- Clamps the outer rings of a ball screw's bearing pair into its housing.
- Datum: the top of the bearings, on the screw's axis.
- Outer rings: 22 mm outside, standing 0.4 mm above the housing's seat face.
- That face has four M3 threads on a 29 mm circle, at the bottom of a 38.15 mm bore.
- Turning with the screw: a 12 mm collar up to 4.5 mm above the datum, then a lock nut 17.5 mm across its corners.
- The screw can push upwards with 500 N when the axis stalls.
- Needed: 400 a year.

The part must press on a 22 mm ring, stay clear of a turning collar, and pass down a 38.15 mm bore. A flat ring does all three. It is 37 mm outside, which drops in with about 0.6 mm all round, and 17 mm inside, so it covers 2.5 mm of the outer rings' width and clears the collar by 2.5 mm.

The thickness is 4 mm, because the lock nut turns 4.5 mm above the bearings. That leaves 0.5 mm.

Four 3.4 mm holes match the threads. At stall the 500 N is shared as 125 N a screw. The ring touches only the bearings, never the housing, so the screws' force always reaches them.

It is turned from C45 bar, parted and faced, with 0.3 mm chamfers on the upper edges. The holes are drilled in a jig, and the ring is blackened.

The part in OpenSCAD (millimetres):

```openscad
// Bearing retainer.

$fn = 96;

CLEAR_M3 = 3.4;
EDGE = 0.3;
RETAINER_PCD = 29;
RETAINER_HOLES = [45, 135, 225, 315];

bore = 17;
outside = 37;
height = 4;

eps = 0.01;

// Ring with its top edges chamfered, inside and out
module ring() {
    rotate_extrude()
        polygon([
            [bore / 2, 0],
            [outside / 2, 0],
            [outside / 2, height - EDGE],
            [outside / 2 - EDGE, height],
            [bore / 2 + EDGE, height],
            [bore / 2, height - EDGE]
        ]);
}

difference() {
    ring();
    for (a = RETAINER_HOLES)
        rotate([0, 0, a])
            translate([RETAINER_PCD / 2, 0, -eps])
                cylinder(d = CLEAR_M3, h = height + 2 * eps);
}
```
